Needed: a bottom closure for a greased gear case, which also holds the lower bearing of an upright shaft. 600 a year.

Datum: the case's bottom face, on the shaft's axis.

- Case: 104 square, with an 85 bore and four M4 threads on a 93 circle at 45°. The bore is free for centring up to 4 above the datum.
- Bearing: 42 across and 12 wide, from 8 below the datum to 4 above. A shim ring 30 x 42 x 1 lies under it, and sets the gears.
- Load at full torque: about 0.65 kN down and 3 kN sideways.
- A fixed plate comes as near as 24 below the datum.
- The shaft ends inside the bearing, and grease must not leak.

The cover is one turned disc, 104 across, with its spigot and bearing seat cut in the same chucking. This puts the bearing true to the case's bore, and so to the shaft's upper bearing. The spigot is 84.96 in the 85 bore, 4 high, and takes the 3 kN; the four screws only hold the cover up.

The bearing seat reaches 9 below the joint, for 8 of bearing and 1 of shim. With 12 of thickness, a closed floor of 3 remains, which keeps the grease in without a further seal. It is enough, because the shim presses only between 30 and 42 across, right beside the wall.

6061-T6 expands with the parts around it if the case is aluminium too, and turns quickly from bar. The M4 heads lie in counterbores 4.5 deep, so nothing stands below the cover, and 12 mm stay free over the fixed plate.

The model, in FreeCAD:

```python
"""Case cover. Its underside lies on z = 0, so the datum, the case's bottom face, is at z = 12. Names in _Z are heights in the whole product."""

import math
import FreeCAD as App
import Part
from FreeCAD import Vector

PILOT_PLAY = 0.04  # off the diameter of spigots in bored or turned seats
LEAD_IN = 0.5
CLEARANCE = {4: 4.5, 5: 5.5, 6: 6.6, 8: 9}
COUNTERBORE = {4: (7.5, 4.5), 6: (11, 6.5), 8: (14, 8.5)}  # diameter, depth
CARRIER_Z = 256
CASE = 104
CASE_Z = CARRIER_Z - CASE
CASE_ROOM_D = 85
LOWER_BEARING = (20, 42, 12, 27, 6.35)  # 6004
SHIM_T = 1
LOWER_BEARING_Z = 144
COVER_D, COVER_T, COVER_EDGE = 104, 12, 1
COVER_SPIGOT = 4
COVER_BOLT_R = 46.5


def polar(r, degrees):
    return r * math.cos(math.radians(degrees)), r * math.sin(math.radians(degrees))


def round_about(r, count, start=0, centre=(0, 0)):
    """Places spread evenly on a circle."""
    return [(centre[0] + x, centre[1] + y) for x, y in (polar(r, start + 360 * k / count) for k in range(count))]


def chamfered(rows):
    """Rows (diameter, z) or (diameter, z, chamfer) of a closed section, as points (radius, 0, z)."""
    corners, points = [Vector(row[0] / 2, 0, row[1]) for row in rows], []
    for k, row in enumerate(rows):
        if len(row) > 2:
            points += [corners[k] + (corners[(k + step) % len(rows)] - corners[k]).normalize() * row[2] for step in (-1, 1)]
        else:
            points.append(corners[k])
    return points


def half_section(rows):
    """The half section of a turned piece, to revolve about z."""
    points = chamfered(rows)
    return Part.Face(Part.makePolygon(points + [points[0]]))


def square_corners(pcd):
    return round_about(pcd / 2, 4, 45)


COVER_Z = CASE_Z - COVER_T
COVER_SEAT = LOWER_BEARING_Z - SHIM_T - COVER_Z
COVER_OUTSIDE = [(COVER_D, 0, COVER_EDGE), (COVER_D, COVER_T), (CASE_ROOM_D - PILOT_PLAY, COVER_T), (CASE_ROOM_D - PILOT_PLAY, COVER_T + COVER_SPIGOT, LEAD_IN)]
COVER_INSIDE = [(LOWER_BEARING[1], COVER_T + COVER_SPIGOT, LEAD_IN), (LOWER_BEARING[1], COVER_SEAT)]
COVER_SECTION = [(0, 0), *COVER_OUTSIDE, *COVER_INSIDE, (0, COVER_SEAT)]

cover = half_section(COVER_SECTION).revolve(Vector(0, 0, 0), Vector(0, 0, 1), 360)
for x, y in square_corners(2 * COVER_BOLT_R):
    cover = cover.cut(Part.makeCylinder(CLEARANCE[4] / 2, COVER_T + 2, Vector(x, y, -1)))
    cover = cover.cut(Part.makeCylinder(COUNTERBORE[4][0] / 2, COUNTERBORE[4][1], Vector(x, y, 0)))

result = cover
Part.show(result)
```
